A sealed steering housing on a mower's right front corner needs its cover. Heights are above the ground; x is forward of the rear axle, y left of the centre line; mm.

- Housing outline: corners at (364, -217), (436, -217), (467, -104), (467, -79) and (379, -86).
- Its rim is a lip 1.9 wide, set 2.3 inside the outline, with its top at z = 229. A 2 thick sponge gasket lies on it and should be squeezed by a third.
- Inboard of y = -103 the housing's wall is set back down to z = 193 and should be hidden. Above z = 215 the edge of the set-back part slopes outward, to y = -116 at z = 228.
- 2.9 screws come up through the lip's level at (373.4, -198), (440.8, -171.5), (454.5, -122) and (384.4, -102). Round each, a 3 x 1.5 O-ring lies in a seat sunk 1.15 into the housing from z = 229.
- Moving leads loop up to z = 245 round (405, -184).
- Sun, rain, hosing. 30,000 a year.

The gasket decides most of this part. A continuous land inside the lid ends at z = 230.35, which leaves the 2 mm sponge 1.35 mm: squeezed by a third. The four screw bosses reach lower, to z = 229, and stop on the housing. However hard the screws are driven, the squeeze stays the same.

The screws enter from below, so the top has no holes to leak. Their holes in the housing lie inside the gasket, so the flat end of each boss also presses the O-ring round its screw, from 1.5 to 1.15 mm, and keeps water out there.

ASA keeps its colour and toughness in the sun, and injection moulding forms land, bosses and skin at once. The skin is 2 mm thick. To leave the mould, the land runs on up to the roof, which makes the side above the gasket 3.5 mm thick. Over the bosses' holes up to 6.5 mm of solid stands under the crest: it sets the cooling time, and the top may show sink marks there. The skin follows the housing's outline at z = 228. At the inboard end it runs down to just above z = 193 and covers the wall that is set back.

The roof lies at z = 246 round its border and rises to a crest at 250. Under the crest the inside is at z = 248, which clears the looping leads by 3 mm. A shallow slot is sunk into the top.

CAD program (CadQuery, mm):

```python
"""Right pod lid."""

import math
import cadquery as cq

SEAM = 0.4  # gap between covers
SMALL_PILOT = 2.3
POD_PLAN, POD_RADII = [(364, 217), (436, 217), (467, 104), (467, 79), (379, 86)], (10, 12, 20, 8, 8)
POD_FLOOR = 193
POD_SEAM = 228
POD_RIM = 246
POD_TOP = 250
POD_LIP = POD_SEAM + 1
POD_LIP_FACES = (2.3, 4.2)
POD_GASKET_GAP = 1.35
POD_SLOT = [(428.5, 205), (431, 205), (441, 169), (438.5, 169)]
POD_CREST = [(369, 210), (424, 210), (437, 164), (447, 157), (461, 106), (461, 92), (384, 94)]
POD_CHEEK = [(60, 180), (103, 180), (103, 215), (116, POD_SEAM), (230, POD_SEAM), (230, 260), (60, 260)]  # the lid's share, in y and z
POD_LID_SCREWS = [(373.4, 198), (440.8, 171.5), (454.5, 122), (384.4, 102)]


def slope(degrees):
    return math.tan(math.radians(degrees))


def listed(value, points):
    return list(value) if isinstance(value, (list, tuple)) else [value] * len(points)


def turning(points):
    """For each corner: the corner, the ways in and out, and the angle turned (positive where the outline is convex)."""
    spots = [cq.Vector(*p) for p in points]
    sense = math.copysign(1, sum(a.cross(b).z for a, b in zip(spots, spots[1:] + spots[:1])))
    for before, corner, after in zip(spots[-1:] + spots, spots, spots[1:] + spots[:1]):
        come, go = (corner - before).normalized(), (after - corner).normalized()
        yield corner, come, go, sense * math.atan2(come.cross(go).z, come.dot(go)), sense


def inset(points, radii, by):
    """The outline and its corner radii, moved inward."""
    moved, rounds = [], []
    for (corner, come, go, angle, sense), r in zip(turning(points), listed(radii, points)):
        inward = cq.Vector(-(come + go).y, (come + go).x).normalized() * sense
        spot = corner + inward * (by / math.cos(angle / 2))
        moved.append((spot.x, spot.y))
        rounds.append(r and max(r - by * math.copysign(1, angle), 0.3))
    return moved, rounds


def outline(points, radii, level):
    """The edges of a closed outline through the points, with rounded corners."""
    corners = []
    for (corner, come, go, angle, _), r in zip(turning(points), listed(radii, points)):
        reach, rise = r * math.tan(abs(angle) / 2), r / math.cos(angle / 2) - r
        arc = (corner - come * reach, corner + (go - come).normalized() * rise, corner + go * reach)
        corners.append([cq.Vector(p.x, p.y, level) for p in arc])
    edges = []
    for corner, following in zip(corners, corners[1:] + corners[:1]):
        edges.append(cq.Edge.makeThreePointArc(*corner))
        edges.append(cq.Edge.makeLine(corner[-1], following[0]))
    return edges


def tiers(levels):
    """A faceted solid through outlines (level, points, radii)."""
    outlines = [outline(points, radii, level) for level, points, radii in levels]
    wires = [cq.Wire.assembleEdges(edges) for edges in outlines]
    faces = [cq.Face.makeFromWires(wires[0]), cq.Face.makeFromWires(wires[-1])]
    # rounded corners
    for lower, upper in zip(wires, wires[1:]):
        faces += [f for f in cq.Solid.makeLoft([lower, upper], True).Faces() if f.geomType() == "CONE"]
    # flat sides
    for lower, upper in zip(outlines, outlines[1:]):
        for a, b in zip(lower[1::2], upper[1::2]):
            corners = [a.startPoint(), a.endPoint(), b.endPoint(), b.startPoint()]
            faces.append(cq.Face.makeFromWires(cq.Wire.makePolygon(corners, close=True)))
    return cq.Workplane(obj=cq.Solid.makeSolid(cq.Shell.makeShell(faces)))


def slab(points, start, end, radii, draft, wall=0):
    """An outline, less a wall, drawn from one level to another; it narrows by the draft."""
    if not draft:
        wire = cq.Wire.assembleEdges(outline(*inset(points, radii, wall), start))
        return cq.Workplane(obj=cq.Solid.extrudeLinear(wire, [], cq.Vector(0, 0, end - start)))
    return tiers([(start, *inset(points, radii, wall)), (end, *inset(points, radii, wall + abs(end - start) * slope(draft)))])


def rod(at, d, length, draft):
    """A round pin or hole upward from a point; with a draft it grows along its way."""
    return cq.Workplane(obj=cq.Solid.makeCone(d / 2, d / 2 + length * slope(draft), length, cq.Vector(*at), cq.Vector(0, 0, 1)))


def boss(tip, length, d):
    """A screw boss from its tip toward its root."""
    return rod(tip, d, length, 0.6)


def pilot(mouth, depth, d):
    """The cored hole for a thread-forming screw."""
    return rod(mouth, d + 0.05, depth, -0.55)


def pod_cheek():
    """The lid's share of the pod. The upright edge leans by its draft."""
    foot, (y, z), *rest = POD_CHEEK
    return (
        cq.Workplane("YZ", origin=(320, 0, 0))
        .polyline([foot, (y - 0.6, z), *rest])
        .close()
        .extrude(190)
        .edges("|X")
        .edges(cq.selectors.BoxSelector((310, 102, 214), (520, 117, POD_SEAM + 1)))
        .fillet(4)
    )


def pod_lid_body(wall=0.0):
    plan = inset(POD_PLAN, POD_RADII, wall)
    sides = tiers([(POD_FLOOR + SEAM - wall, *inset(*plan, -0.5)), (POD_RIM - 2 - wall * 0.6, *inset(*plan, 0.3)), (POD_RIM - wall, *inset(*plan, 2.3 - wall * 0.6))])
    profile, _ = inset([(60, 180), (60, 222), (93, POD_TOP + 4), (230, POD_TOP + 4), (230, 180)], 0, wall)
    brow = cq.Workplane("YZ", origin=(340, 0, 0)).polyline(profile).close().extrude(150)
    return sides.union(slab(POD_CREST, POD_RIM - 1 - wall, POD_TOP - wall, 6, 25, wall=wall * 0.6)).intersect(brow)


def make_left_pod_lid():
    land = POD_LIP + POD_GASKET_GAP
    lid = pod_lid_body().cut(pod_lid_body(2)).intersect(pod_cheek())
    # the land that presses the gasket, and the screws' bosses, which stop on the housing
    lid = lid.union(
        slab(POD_PLAN, land, POD_TOP, POD_RADII, 0, wall=1.2)
        .cut(slab(POD_PLAN, land, POD_TOP, POD_RADII, 0.6, wall=3.6))
        .intersect(pod_lid_body(0.8))
    )
    outboard = slab(POD_PLAN, POD_LIP, land, POD_RADII, 0).cut(slab(POD_PLAN, POD_LIP, land, POD_RADII, 0, wall=POD_LIP_FACES[1]))
    inside = pod_lid_body(1)
    for x, y in POD_LID_SCREWS:
        lid = lid.union(boss((x, y, POD_LIP), 24, 7.6).intersect(inside).cut(outboard))
    for x, y in POD_LID_SCREWS:
        lid = lid.cut(pilot((x, y, POD_LIP), 14.5, SMALL_PILOT))
    return lid.cut(slab(POD_SLOT, POD_RIM + 1, POD_RIM - 0.7, 1, 5))


piece = make_left_pod_lid()

result = piece.mirror("XZ")
```
